The pipe wanted here joins the lowest point of a steam boiler to the blow-down valve in the front of the unit's base. The yard uses it to blow out scale and sludge.

Datum: the valve's mouth, which faces the rear; mm.
- The boiler's mouth faces down, 85 left, 247 behind and 60 above. Both mouths take 10 mm tube in compression fittings, 12 deep.
- The wheel axle, 25 across, crosses from side to side 92 behind and 43 below.
- The safety valve's pipe comes down 40 right and 197 behind, runs back at the datum's height and crosses to the left 340 behind. The blow-down valve's own outlet pipe runs back at that height 140 left, and turns off to the left 290 behind.
- The tanks' two overflow hoses, 21 across, hang down to the datum's height 33 and 66 right, 103 behind.
- The deck's underside is 75 above, and the base is open 78 below.
- Water at up to 10 bar, which stands in the pipe as long as the boiler is under steam; it flows at up to 184 °C in bursts, and cools between them.
- It must come out without disturbing the boiler. 120 a year.

The pipe leaves the boiler straight down, so sludge falls into it. At the valve's height it turns sideways for 85 mm, then runs forward to the valve. At that height it clears the axle by 43 − 12.5 − 5 = 25.5 mm, the nearer overflow hose on its right by 33 − 10.5 − 5 = 17.5 mm, the safety valve's pipe on the same side by 40 − 5 − 5 = 30 mm, and the outlet pipe on its left by 140 − 85 − 5 − 5 = 45 mm.

The sideways leg also does a job. A burst of hot water lengthens the 259 mm forward leg by 259 × 17 × 10⁻⁶ × 160 = 0.7 mm. A straight run would push that into the fittings; here the cross leg bends a little.

Stainless 304 tube, 10 × 1 mm, suits hot water, and its hoop stress at 10 bar is only about 5 MPa. Both bends have a 25 mm radius, wide enough for scale to pass and made with one bending tool. The ends are plain and deburred; with the boiler cold and drained, both nuts loose, the valve's outlet fitting off and the valve drawn out forwards, the pipe should tip out behind the axle, rear end first. That is to be tried on the first unit.

The model, in FreeCAD:

```python
"""Drain pipe. From the boiler's lowest point to the blow-down valve in the base's front.
The origin is the middle of the pipe's upper end, 12 up inside the boiler's mouth, and not the valve's mouth; x points right, y to the rear and z up"""

import math

import FreeCAD as App
import Part
from FreeCAD import Vector

DRAIN_Z = 168
BOILER_X = -85
BOILER_Y = 180
BOILER_Z = 370
BOILER_D = 168
BOSS_H = 28
PORT_FIRST = 47
PORT_PITCH = 50
DRAIN_ROW = 2
PIPE_D = 10
PIPE_WALL = 1
PIPE_R = 25
PIPE_SOCKET = 12
UNION_L = 30
DRAIN_L = 80

DRAIN_START = Vector(BOILER_X, BOILER_Y + PORT_FIRST + DRAIN_ROW * PORT_PITCH, BOILER_Z - BOILER_D / 2 - BOSS_H - UNION_L + PIPE_SOCKET)
DRAIN_PATH = [DRAIN_START, Vector(BOILER_X, DRAIN_START.y, DRAIN_Z), Vector(0, DRAIN_START.y, DRAIN_Z), Vector(0, DRAIN_L - PIPE_SOCKET, DRAIN_Z)]


def tube(path, d, wall, radius):
    """A bent tube through the corners of its centre line."""
    edges = []
    start = path[0]
    for before, corner, after in zip(path, path[1:], path[2:]):
        u = (before - corner).normalize()
        v = (after - corner).normalize()
        half = u.getAngle(v) / 2
        a = corner + u * (radius / math.tan(half))
        b = corner + v * (radius / math.tan(half))
        middle = corner + (u + v).normalize() * (radius / math.sin(half) - radius)
        edges += [Part.LineSegment(start, a).toShape(), Part.Arc(a, middle, b).toShape()]
        start = b
    edges.append(Part.LineSegment(start, path[-1]).toShape())
    line = Part.Wire(edges)

    def rod(r):
        ring = Part.Wire([Part.makeCircle(r, path[0], path[1] - path[0])])
        return line.makePipeShell([ring], True, False)

    return rod(d / 2).cut(rod(d / 2 - wall))


def from_start(path):
    return [p - path[0] for p in path]


pipe = tube(from_start(DRAIN_PATH), PIPE_D, PIPE_WALL, PIPE_R)

result = pipe
Part.show(result)
```
